- Guides and holds eight solid wires, as four pairs, over the fork contacts of a patch panel.
- Datum: middle of the foot, on the circuit board; x along the row, z away from the board.
- Forks: eight at 3.81 pitch, flat in the xz plane, 0.4 thick, 10 high; 3 wide up to z 2.5, then tapering to 1.8; barbs 0.1 a side near the foot. They grip a wire lying along y just above z 7.
- Wire: copper 0.41 to 0.64, insulation 0.8 to 1.1.
- Tool: 110 punch-down with a trimming blade, 150 N a blow.
- Next block: 31 mm along x.
- Cover over the foot: inner face at z 1.8, outer at 3.4, with a slot 6.5 wide for the block. Its ribs leave 4.4 mm each side of the datum.
- Free height: 15 mm.
- Indoors, -10 to +60 °C, UL 94 V-0.
- Yearly need: 600,000.

Repeated blows ask for a tough plastic: PC V0, injection moulded in white. The block is 30.9 mm long, which leaves 0.1 to the next. Its foot, 8.2 wide and 1.8 high, is trapped under the cover, while the 6 mm body passes through the slot.

Wires drop between teeth 4 mm wide. Tall pointed teeth, 12.9 high, split each pair; the lower ones between pairs end at 11.8. The entry is 1.3 mm wide and leads to lips that close from 0.81 to 0.7 at the slot's floor, 0.1 less than the thinnest insulation, so a wire wedges between them. The lips stand on both sides of the fork.

The slot's floor at z 7 stops the wire. Level with it, a 1 mm ledge on each side backs the trimming blade.

Slits from the foot take the forks, whose barbs bite into the ends. Wider pockets across them keep the walls even. All of it opens along the mould's pull.

The part in CadQuery (millimetres):

```python
"""Terminal block."""

from math import radians, tan
import cadquery as cq

ROOM = 0.5
DRAFT = 0.5
SLOPE = tan(radians(DRAFT))
PANEL_D = 31
BEZEL_T = 2
JACK_L = 16.5
BOARD_T = 1.6
WAYS = 8
WAY_PITCH = 3.81
BLOCK_L, BLOCK_W, TOOTH_W, FOOT_W, FOOT_H = 30.9, 6, 4, 8.2, 1.8
WIRE_SLOT, LIP_GAP, LIP_T, WIRE_ENTRY = 1.1, 0.7, 0.6, 1.3
WIRE_FLOOR, THROAT, LOW_TOOTH, TOOTH_TIP, TOOTH_LEAD = 7, 10.2, 11.8, 0.8, 1
POCKET_L, POCKET_W, POCKET_H, SLIT_W = 1.8, 3.2, 5.7, 0.5
FORK_W = 3
BOARD_FRONT = JACK_L - BEZEL_T
BOARD_BACK = BOARD_FRONT + BOARD_T
BLOCK_H = PANEL_D - BEZEL_T - BOARD_BACK


def mirrored(half):
    """The corners of a symmetric outline, from those of its right half."""
    return half + [(-x, y) for x, y in reversed(half) if x]


def fork_pockets():
    """Eight slits for the forks, open at the block's foot, each crossed by a pocket that keeps the walls even."""
    pockets, slits = [
        cq.Workplane("XY")
        .rarray(WAY_PITCH, 1, WAYS, 1)
        .rect(length, width + 2 * height * SLOPE)
        .extrude(height, taper=DRAFT)
        for length, width, height in ((POCKET_L, POCKET_W, POCKET_H), (FORK_W, SLIT_W, THROAT))
    ]
    return pockets.union(slits)


def wire_slots(gap):
    """Right half of the two wire slots round a tall tooth (x, z), so wide at their floor; they open in a self-locking wedge."""
    way, flare, beyond = WAY_PITCH / 2, 2 * (THROAT - WIRE_FLOOR) * SLOPE, WAY_PITCH + ROOM
    side = [(gap / 2, WIRE_FLOOR), (gap / 2 + flare, THROAT), (WIRE_ENTRY / 2, LOW_TOOTH)]
    return [(0, BLOCK_H), (TOOTH_TIP / 2, BLOCK_H), *[(way - x, z) for x, z in reversed(side)], *[(way + x, z) for x, z in side],
            (beyond, LOW_TOOTH), (beyond, BLOCK_H + 1)]


# Four pairs; a tall tooth splits each pair, and the cover holds the foot down
block = (
    cq.Workplane("XY").rect(BLOCK_L, FOOT_W).extrude(FOOT_H, taper=DRAFT)
    .union(cq.Workplane("XY").rect(BLOCK_L, BLOCK_W).extrude(WIRE_FLOOR, taper=DRAFT))
    .union(cq.Workplane("XY").rect(BLOCK_L, TOOTH_W).extrude(BLOCK_H, taper=DRAFT))
    .faces(">Z").edges("|X").chamfer(TOOTH_LEAD)
)

# Lips on both sides of a fork pinch the insulation, and the tool's knife trims the wire on the ledge beside the teeth
for gap, reach in (LIP_GAP, BLOCK_W), (WIRE_SLOT, TOOTH_W / 2 - LIP_T):
    slots = cq.Workplane("XZ").polyline(mirrored(wire_slots(gap))).close().extrude(reach, both=True)
    for pair in range(WAYS // 2):
        block = block.cut(slots.translate(((2 * pair + 1 - WAYS / 2) * WAY_PITCH, 0, 0)))

result = block.cut(fork_pockets())
```
